A robot's upper arm is two metal side plates round a split core that carries a cable. This is the core's lower half. x runs from the shoulder axis, y down from the split, z across from the arm's middle.

- Plates' inner faces: z ±29, stepping in to ±15 between x 81.2 and 146.3, with slopes from x 64.5 and to x 163. The plates reach y 20.
- Plate screws, 3 mm tapping: x 55, 87.75, 139.75, 175 at y 12, both sides.
- Upper half: 3.8 mm pegs, 2.5 mm long, at x 81.75 and 145.75, z −10; pilots for 2.9 mm tapping screws at x 93.75 and 133.75, z 0.
- Cable: 7 mm, on the split at z 7.5. It comes from the shoulder motor's plug, 14 mm along y and 6 mm along z, which reaches in to x 49, centred on y 6.4, z 16. It must be held near x 141, and leave downward between x 164 and 182, toward −z.
- Shear between plates: about 25 N a screw.
- It comes off for cable changes. Seen from below.
- 300 a year.

The load is light and the shape is full of pockets, so this is a print in ABS. At 300 a year a mould would not pay. It is printed on its outer face with the trough upward, so the visible side comes out smooth.

It runs from x 45 to 182 as a trough with 3 mm walls. It bears on the plates' flats but stands 0.3 mm clear of their slopes, where a bend's error would jam it. Solid blocks take the plate screws in 2.4 mm pilots.

One peg enters a round hole and the other a short slot, which absorbs the print's shrinkage. Two posts have counterbores for the screws from below. These 6 mm counterbores go right through the 3 mm floor, so a plain 7 mm post would hang on it by a ring 0.5 mm wide, about 10 mm², which a tightened screw could tear. Each of the two therefore has a collar of 12 mm diameter from y 14 to the floor at y 17, with the screw's hole through it. It meets the floor on about 85 mm².

A 4 mm web at x 141 has half of a 6.4 mm hole. Closed against the other half, it squeezes the 7 mm cable and keeps a tug away from the plugs. A window 18 mm long lets the cable out toward the elbow.

The model, in CadQuery:

```python
"""Upper bottom filler."""

from math import radians, tan
import cadquery as cq

CLEAR = {2: 2.4, 3: 3.4, 4: 4.5}
COUNTERBORE = {3: 6, 4: 7.5}
TAPPING_PILOT = 2.4
SLOT_RUN = 1
CABLE_D = 7
PLATE_T, PLATE_IN = 3, 29
STRAP_W = 40
JOGGLE, JOGGLE_ANGLE, JOGGLE_SPAN, BEND_R = 14, 40, 98.5, 4
UPPER_JOGGLE = 64.5
UPPER_FILLER = (45, 182)
UPPER_FIXINGS = (55, 175)
FIXING_Y = 12
FILLER_WALL = 3
SLOPE_PLAY = 0.5
FILLER_BOSSES = (-20, 20)
FILLER_COLLAR_D = 12  # joins a screw's post to the floor round its counterbore
WAIST_SCREWS = (-26, 26)
PEG_D, PEG_L, FILLER_POSTS, FILLER_POST_Z, FILLER_POST_D = 4, 2.5, (-32, 32), -10, 7  # pegs locate a top filler in the plates, and the bottom one on it by a hole and a slot
CABLE_Z = 7.5
UPPER_GRIP = 141


def block(x, y, z):
    """A box between two values on each axis."""
    spans = (x, y, z)
    return cq.Workplane("XY").box(*(abs(b - a) for a, b in spans)).translate(tuple(sum(s) / 2 for s in spans))


def posts_along_y(places, d, y0, y1):
    """Cylinders from y0 to y1 at (x, z) places."""
    return cq.Workplane("XZ", origin=(0, y0, 0)).pushPoints(places).circle(d / 2).extrude(y0 - y1)


def pilots(places, z, depth):
    """Screw holes at (x, y) places, from a side face at z towards the middle."""
    return (
        cq.Workplane("XY", origin=(0, 0, z))
        .pushPoints(places)
        .circle(TAPPING_PILOT / 2)
        .extrude(-depth if z > 0 else depth)
    )


def joggle(start, lift):
    """Corners (x, z) of the surface that lies lift outside a right plate's inner face."""
    run, slip = JOGGLE / tan(radians(JOGGLE_ANGLE)), lift * tan(radians(JOGGLE_ANGLE / 2))
    a, b, z = start + slip, start + JOGGLE_SPAN - slip, PLATE_IN + lift
    return [(a, z), (a + run, z - JOGGLE), (b - run, z - JOGGLE), (b, z)]


def filler(start, ends, inset, depth):
    """A filler bears on the plates' flats, and stands clear of their slopes."""
    top = PLATE_IN - inset
    slopes = [(x + way * SLOPE_PLAY, z) for (x, z), way in zip(joggle(start, -inset), (-1, -1, 1, 1))]
    right = [(ends[0], top), *slopes, (ends[1], top)]
    return (
        cq.Workplane("XZ")
        .polyline(right + [(x, -z) for x, z in right[::-1]])
        .close()
        .extrude(-depth)
        .edges("|Y")
        .filter(lambda e: abs(e.Center().z) < top - JOGGLE + 0.01)
        .fillet(BEND_R + PLATE_T + inset)
        .edges("|Y")
        .filter(lambda e: abs(e.Center().z) > top - 0.01 and ends[0] + 1 < e.Center().x < ends[1] - 1)
        .fillet(BEND_R - inset)
    )


start = UPPER_JOGGLE
ends = UPPER_FILLER
stations = UPPER_FIXINGS
grip = UPPER_GRIP

half = STRAP_W / 2
middle = start + JOGGLE_SPAN / 2
bosses = [(middle + x, 0) for x in FILLER_BOSSES]
posts = [(middle + x, FILLER_POST_Z) for x in FILLER_POSTS]
near, far = posts

piece = filler(start, ends, 0, half).cut(
    filler(start, (ends[0] + FILLER_WALL, ends[1] - FILLER_WALL), FILLER_WALL, half - FILLER_WALL)
)

for x, end in zip(stations, ends):  # solid corners for the plates' screws
    for z in (-1, 1):
        piece = piece.union(
            block((end, x + 4 * (1 if end < x else -1)), (7.5, half), (z * 19.5, z * (PLATE_IN - 1)))
        )
    piece = piece.cut(
        block((end - 2 * FILLER_WALL, end + 2 * FILLER_WALL), (0, half - FILLER_WALL), (-19.5, 19.5))
    )
for z in (-1, 1):
    piece = piece.cut(pilots([(x, FIXING_Y) for x in stations], z * PLATE_IN, 10.5))

# the halves close on the cable here
piece = piece.union(block((grip - 2, grip + 2), (0, half), (0, PLATE_IN - JOGGLE - 1)))
piece = piece.cut(
    cq.Workplane("YZ", origin=(grip - 2, 0, 0)).center(0, CABLE_Z).circle((CABLE_D - 0.6) / 2).extrude(4)
)

for offset in WAIST_SCREWS:  # the waists are screwed down too, so that the link is one beam
    x = middle + offset
    for z in (-1, 1):
        piece = piece.union(block((x - 3.5, x + 3.5), (8, half), (z * 5, z * (PLATE_IN - JOGGLE - 1))))
        piece = piece.cut(pilots([(x, FIXING_Y)], z * (PLATE_IN - JOGGLE), 10.5))

piece = piece.union(posts_along_y(bosses + posts, FILLER_POST_D, 0, half))
piece = piece.cut(block((ends[1] - 18, ends[1]), (0, half), (-19.5, 2)))

# collars, since the counterbores go through the floor
piece = piece.union(posts_along_y(bosses, FILLER_COLLAR_D, half - 2 * FILLER_WALL, half))
piece = piece.cut(posts_along_y(bosses, CLEAR[3], 0, half))
piece = piece.cut(posts_along_y(bosses, COUNTERBORE[3], half - 3, half))

piece = piece.cut(posts_along_y([near], PEG_D, 0, PEG_L + 0.5))
piece = piece.union(
    cq.Workplane("XZ").center(*far).slot2D(SLOT_RUN + FILLER_POST_D, FILLER_POST_D).extrude(-half)
)
piece = piece.cut(
    cq.Workplane("XZ").center(*far).slot2D(SLOT_RUN + PEG_D, PEG_D).extrude(-(PEG_L + 0.5))
)  # takes up the prints' shrinkage

result = piece
```
